This piece covers the front of a welded cabinet frame and borders its six drawers. 200 are made a year.

Datum: the ground and the cabinet's centre line.
- The cabinet is 660 mm wide. The side panels end behind this piece. It may fill heights from 12 to 816 mm.
- The frame has M6 threads in a ring of twenty: six heights evenly from 52 to 778 mm at X = ±310 mm, and at the top and bottom heights also at X = ±62 and ±186 mm. Welding may shift them by about 0.7 mm.
- Six drawer fronts, each 519 x 90 mm, fill heights from 151 to 701 mm at 92 mm pitch. They must slide through without rubbing.
- The room in front of the frame is 2 mm.
- Coolant splash; people lean against it.

The frame carries all loads, so the panel only has to close and to look straight. It is a flat sheet of 2 mm DC01, laser cut, with broken edges and powder coat. Folded edges would collide with the side panels and the frame's tubes, which lie directly behind it.

It measures 660 x 804 mm and covers the front edges of the side panels. One opening, 523 x 554 mm, takes all six drawers. That leaves 2 mm beside the fronts, and 2 mm above the top one and below the lowest. Separate openings would need strips between drawers whose fronts stand only 2 mm apart.

The narrowest border, beside the drawers, is 68.5 mm. Twenty screws hold the sheet flat against the tubes. Their holes are 7.5 mm, so each M6 screw has 0.75 mm of play to every side, which covers the frame's welding error.

The model, in FreeCAD:

```python
"""Front panel. Y is the height, and Y = 0 lies 414 mm above the ground; X = 0 is the cabinet's centre line. The back lies on Z = 0, and Z points out of the cabinet."""

import FreeCAD as App
import Part
from FreeCAD import Vector


def spaced(first, last, count):
    return [first + (last - first) * k / (count - 1) for k in range(count)]


WIDTH = 660
HEIGHT = 845
FOOT_H = 12
TOP_T = 15
PANEL_T, PANEL_TOP, PANEL_EDGE = 2, 816, 20
RAIL = (40, 80)
PAD_T = 12  # plates on top of the frame and under its posts
FRAME_TOP = HEIGHT - TOP_T - PAD_T
PANEL_ROWS = spaced(FOOT_H + RAIL[1] / 2, FRAME_TOP - RAIL[1] / 2, 6)
FRONT_COLUMNS = spaced(PANEL_EDGE - WIDTH / 2, WIDTH / 2 - PANEL_EDGE, 6)
DRAWERS, DRAWER_PITCH, OPENING_Z, OPENING_W = 6, 92, 150, 523
FRONT_GAP = 1


def plate(length, width, thickness, corner, *holes):
    """A rectangular plate that lies on z = 0."""
    blank = Part.makeBox(length, width, thickness, Vector(-length / 2, -width / 2, 0))
    uprights = [e for e in blank.Edges if abs(e.CenterOfMass.z - thickness / 2) < 1e-6]
    blank = blank.makeFillet(corner, uprights)
    return blank.cut(list(holes)) if holes else blank


def through(thickness, spots, d):
    return [Part.makeCylinder(d / 2, thickness, Vector(x, y, 0)) for x, y in spots]


PANEL_MID = (FOOT_H + PANEL_TOP) / 2


def panel_screws(columns):
    return [(x, z - PANEL_MID) for z in PANEL_ROWS for x in columns if z in PANEL_ROWS[::5] or x in columns[::5]]


panel = plate(WIDTH, PANEL_TOP - FOOT_H, PANEL_T, 1, *through(PANEL_T, panel_screws(FRONT_COLUMNS), 7.5))
opening = plate(OPENING_W, DRAWERS * DRAWER_PITCH + 2 * FRONT_GAP, PANEL_T, 1)
opening.translate(Vector(0, OPENING_Z + DRAWERS * DRAWER_PITCH / 2 - PANEL_MID, 0))

result = panel.cut(opening)
Part.show(result)
```
